Two steel guide pins pass through a fibre ferrule and must not slide out when a connector is pulled off. This part holds them from behind.

Sizes are from the ferrule's axis, at its rear face, which is 7.0 x 3.0:
- Pins: diameter 0.7, at 2.3 to each side, with a neck of 0.4 diameter and 0.32 length directly behind the face.
- Fibres: a flat row 3.0 wide leaves on the axis. They are already in place when this part goes on, so it cannot be threaded over them.
- Behind lies a metal wall with an opening 6.0 wide that reaches 0.85 above the axis and is open below. The recess in front of the wall is 8.2 wide, reaches 1.8 above the axis and is free to 3.5 below.
- The connector's thrust, 11.8 N, passes through this part into the wall.

Needed: 100,000 a year.

The necks leave 0.32, so a flat 0.3 strip fits them. Stainless 304, blanked in one stroke, needs no bending.

All three slots open at the bottom edge, so the keeper drops over pins and fibres from above. The outer two are 0.5 wide for the 0.4 necks, and too narrow for the 0.7 pins to pass. The middle one is 3.2 wide and clears the fibre row by 0.1 a side. Between them stand legs 0.45 wide, still wider than the strip is thick, which suits the punch.

At 8.0 x 3.4 the plate laps the wall by 1.0 on each side of the opening and by 0.85 along its top. The ferrule's own face laps the wall by 0.5 a side; on those 3 mm² alone, 11.8 N is 4 MPa. Rounded corners of 0.3 ease it into the recess.

The part in FreeCAD (millimetres):

```python
"""Pin keeper."""

import FreeCAD as App
import Part
from FreeCAD import Vector

PLAY = 0.1
PIN_PITCH = 4.6
PIN_NECK = 0.4
KEEPER_T, KEEPER_W, KEEPER_H, KEEPER_SLOT = 0.3, 8.0, 3.4, 3.2


def rounded_plate(width, height, y):
    plate = Part.makeBox(width, height, KEEPER_T, Vector(-width / 2, y - height / 2, 0))
    upright = [e for e in plate.Edges if abs(e.Vertexes[0].Z - e.Vertexes[1].Z) > 1e-6]
    return plate.makeFillet(0.3, upright)


def pin_slot(x):
    r = (PIN_NECK + PLAY) / 2
    left, right = Vector(x - r, 0, 0), Vector(x + r, 0, 0)
    round_end = Part.Arc(right, Vector(x, r, 0), left).toShape()
    sides = Part.makePolygon([left, Vector(x - r, -KEEPER_H, 0), Vector(x + r, -KEEPER_H, 0), right])
    profile = Part.Wire([round_end] + sides.Edges)
    return Part.Face(profile).extrude(Vector(0, 0, KEEPER_T))


opening = rounded_plate(KEEPER_SLOT, KEEPER_H + 0.8, -KEEPER_H / 2)

pin_slots = [pin_slot(x) for x in (-PIN_PITCH / 2, PIN_PITCH / 2)]

keeper = rounded_plate(KEEPER_W, KEEPER_H, 0).cut(opening)
for slot in pin_slots:
    keeper = keeper.cut(slot)

result = keeper
Part.show(result)
```
